At the tail of a racing quadcopter a stubby video antenna, 7.5 mm across and 10.5 mm long with a thin coax at its foot, has to point back and up, clear of the frame, and stay put in a crash. Two upright posts, 4.5 mm across and 22 mm apart, offer the last 7.6 mm of their length, between another holder below and the 2 mm top plate. That plate ends 2.6 mm behind the posts' axes midway between them, 3.2 mm behind at the posts, and goes on last. The coax comes from the front, already fixed to the antenna. 200 a year, used in dust and knocked often.

With two posts to hand, I need no screws: two sleeves slide over them, joined by a 2.6 mm web, and the plate above and the holder below trap them. It is printed in PETG with the sleeves upright, so their bores come out round.

Printed bores vary, so the sleeves do not grip along their whole length. Three short lands at each end are 0.05 mm tight, and the wall can give between them.

The antenna sits in a tube leaning 40 degrees above level, 11.6 mm across, with a wide root that spreads toward the sleeves. It is pushed in from the front, slanting up through a gap in the web, so the coax never has to be threaded. The holder below would bar its way, so it goes in before the sleeves go over the posts. Lands like those in the sleeves hold it. A lip with a 5.5 mm mouth stops it at the top, and the top plate's rear edge stands against its foot. Neither way out is left to friction alone. Three notches cross the mouth.

The model, in build123d:

```python
"""Antenna holder. The antenna is pushed in from the front, up to the lip at the tube's mouth; three lands at each end of the bore grip it, and the top plate's tail shuts it in."""

import math
from build123d import *

PRINT_PLAY, BORE_PLAY, LEAD_IN = 0.2, 0.3, 0.3
GRIP, GRIP_L, RELIEF_OFFSET = 0.05, 3, 0.5  # the lands in a printed bore: interference, length, and their reliefs' centres
REAR_POST_X = -26
POST_Y = 11
POST_D, POST_H = 4.5, 25
TOP_TAIL = -28.6
SLEEVE_D = 6.4
CAP_HOLDER_H = 17.4
ANTENNA_HOLDER_H = POST_H - CAP_HOLDER_H
ANTENNA_LEAN, ANTENNA_ROOT, ANTENNA_WEB = 40, (-1.5, 3.2), 2.6  # degrees over level; root from the holder's foot
TUBE_D, TUBE_L, TUBE_TIP_D, TUBE_TIP_L, TUBE_NOTCH = 11.6, 17, 9.6, 2.2, 1.2
TUBE_FLARE_D, TUBE_FLARE_L = 21, 8
ANTENNA_D, ANTENNA_L, ANTENNA_FOOT, TUBE_MOUTH = 7.5, 10.5, 4.7, 5.5  # its foot, up the tube, meets the top plate's tail
ANTENNA_SEAT, ANTENNA_GATE = 6, (10.6, 8.6, 3.5)  # where the tube begins to grip; the way in: length, width, corner
UP = (Align.CENTER, Align.CENTER, Align.MIN)
DOWN = (Align.CENTER, Align.CENTER, Align.MAX)


def polar(radius, degrees):
    return radius * math.cos(math.radians(degrees)), radius * math.sin(math.radians(degrees))


def gripping_bore(diameter, height):
    """The room for a round part that is pushed in from z = 0. At each end three short lands grip it, and the wall gives over the reliefs between them."""
    plain, relief, lands = (diameter + BORE_PLAY) / 2, (diameter + PRINT_PLAY) / 2, (diameter - GRIP) / 2
    with BuildPart() as bore:
        with BuildSketch():
            Circle(lands)
            with PolarLocations(RELIEF_OFFSET, 3):
                Circle(relief - RELIEF_OFFSET)
        extrude(amount=height)
        Cone(relief + LEAD_IN, lands - LEAD_IN, 4 * LEAD_IN, align=UP)
        with Locations((0, 0, GRIP_L)):
            Cylinder(plain, height - 2 * GRIP_L, align=UP)
        with Locations((0, 0, height - GRIP_L)):
            Cone(plain, lands - LEAD_IN, 4 * LEAD_IN, align=UP)
    return bore.part


def antenna_plane():
    """In the antenna holder: Z up the leaning tube."""
    back, up = polar(1, ANTENNA_LEAN)
    return Plane((ANTENNA_ROOT[0], 0, ANTENNA_ROOT[1]), x_dir=(0, 1, 0), z_dir=(-back, 0, up))


tube, clear = antenna_plane(), TOP_TAIL - REAR_POST_X - PRINT_PLAY
with BuildPart() as holder:
    with BuildSketch(tube.offset(-TUBE_D / 2)):  # the root spreads toward the sleeves
        Ellipse(TUBE_FLARE_D / 2, TUBE_D / 2)
    with BuildSketch(tube.offset(TUBE_FLARE_L)):
        Circle(TUBE_D / 2)
    loft()
    with Locations(tube.offset(TUBE_FLARE_L)):
        Cylinder(TUBE_D / 2, TUBE_L - TUBE_FLARE_L - TUBE_TIP_L, align=UP)
    with Locations(tube.offset(TUBE_L - TUBE_TIP_L)):
        Cone(TUBE_D / 2, TUBE_TIP_D / 2, TUBE_TIP_L, align=UP)
    split(bisect_by=Plane.XY)
    with BuildSketch(Plane.XZ):  # trimmed to the web's face, and to pass under the top plate
        Polygon((-1, -1), (TUBE_L, -1), (TUBE_L, TUBE_L), (clear - 0.3, TUBE_L), (clear - 0.3, ANTENNA_HOLDER_H), (-1, ANTENNA_HOLDER_H), align=None)
    extrude(amount=TUBE_D, both=True, mode=Mode.SUBTRACT)
    with BuildSketch():
        with Locations((-ANTENNA_WEB / 2, 0)):
            Rectangle(ANTENNA_WEB, 2 * POST_Y)
        with GridLocations(0, 2 * POST_Y, 1, 2):
            Circle(SLEEVE_D / 2)
    extrude(amount=ANTENNA_HOLDER_H)
    with GridLocations(0, 2 * POST_Y, 1, 2):
        add(gripping_bore(POST_D, ANTENNA_HOLDER_H), mode=Mode.SUBTRACT)
    with Locations(tube.offset(ANTENNA_SEAT)):
        add(gripping_bore(ANTENNA_D, ANTENNA_FOOT + ANTENNA_L - ANTENNA_SEAT), rotation=(0, 0, 90), mode=Mode.SUBTRACT)
        Cylinder((ANTENNA_D + BORE_PLAY) / 2 + LEAD_IN, 2 * TUBE_L, align=DOWN, mode=Mode.SUBTRACT)
    with BuildSketch():  # the web is open over and under the bore
        RectangleRounded(*ANTENNA_GATE)
    extrude(amount=ANTENNA_HOLDER_H, mode=Mode.SUBTRACT)
    with Locations(tube.offset(TUBE_L)):
        Cylinder(TUBE_MOUTH / 2, TUBE_TIP_L, align=DOWN, mode=Mode.SUBTRACT)
        for turn in (0, 60, 120):
            Box(TUBE_D, TUBE_NOTCH, 2 * TUBE_NOTCH, rotation=(0, 0, turn + 30), mode=Mode.SUBTRACT)

result = holder.part
```
